An equipment hatch on an outdoor robot is held shut by a quarter-turn cam lock. Design what the cam catches behind. Front and rear hatches each have one, which makes 300 a year.

The datum is the lock's axis at the hatch's outer face. Two square steel posts, their corners rounded to 4, stand left and right of it, 434 apart between their inner faces; their front faces are 30 behind the datum. Locked, the cam points straight down. Its tip is 45 below the axis, its flat is 16 wide, and its catching face lies 34.2 behind the datum. Unlocked, it points sideways. The sill under the hatch reaches 27.5 back with a lip that lies 22 to 23.5 below the axis. Somebody tugging at the hatch loads the cam with about 100 N.

The cam needs an edge to hook behind, and the only firm supports are the two posts. A plain flat between them does it: S235, 434 × 30 × 3, laser-cut and welded to the posts at both ends. Beside the posts' rounded corners each end leaves a groove, 0.1 wide at the bar's back and 4 at its front. The weld fills it over the full height of 30, because the bar's strength counts on fixed ends.

Its front face is level with the posts' fronts, 30 behind the hatch face, so it clears the sill by 2.5. Its back is then at 33, which leaves the cam 1.2 of play. The top edge lies 36 below the lock's axis. The cam overlaps it by 9 when locked and swings clear when turned sideways.

With 100 N in the middle and both ends welded, the bar sees about 120 MPa and bows 3 mm forward, 12.5 below the sill's lip, then springs back. That is soft, but enough for a hatch lock. A much harder pull, of some 200 N, would bring it to its yield point.

CAD program (build123d, mm):

```python
"""Hatch striker.

x is across, y runs back from the hatch, z is up. The lock's axis meets the hatch's outer face at (0, 10, 659).
"""

import math
from build123d import *

BACK = (0, 1, 0)
LOCK_Z = 659
LOCK_CAM = 45
TUBE = 30
POST_X = 232
POST_Y = 55


def path(corners, closed=False):
    """Lines through corners (u, v) or (u, v, radius)."""
    points, runs = [Vector(c[0], c[1]) for c in corners], []
    for k, (corner, p) in enumerate(zip(corners, points)):
        if len(corner) < 3 or not corner[2]:
            runs.append([p])
            continue
        a, b = (points[k - 1] - p).normalized(), (points[(k + 1) % len(points)] - p).normalized()
        half, r = math.acos(a.dot(b)) / 2, corner[2]
        runs.append([p + a * (r / math.tan(half)), p + (a + b).normalized() * (r / math.sin(half) - r), p + b * (r / math.tan(half))])
    edges = []
    for run, following in zip(runs, runs[1:] + [runs[0] if closed else None]):
        if len(run) == 3:
            edges.append(Edge.make_three_point_arc(*run))
        if following and (following[0] - run[-1]).length > 1e-6:
            edges.append(Edge.make_line(run[-1], following[0]))
    return Wire(edges)


def outline(*corners):
    return Face(path(corners, closed=True))


def window(u0, u1, v0, v1, r=0):
    return outline((u0, v0, r), (u1, v0, r), (u1, v1, r), (u0, v1, r))


def oblong(w, h, r=0, at=(0, 0)):
    return window(at[0] - w / 2, at[0] + w / 2, at[1] - h / 2, at[1] + h / 2, r)


def along(y0, y1, sketch, mode=Mode.ADD):
    """Extrudes an (x, z) sketch from y0 to y1."""
    extrude(Plane.XZ.offset(-y0) * sketch, y1 - y0, dir=BACK, mode=mode)


with BuildPart() as striker:
    along(POST_Y - TUBE / 2, POST_Y - TUBE / 2 + 3, oblong(2 * POST_X - TUBE, 30, at=(0, LOCK_Z - LOCK_CAM - 6)))

result = striker.part
```
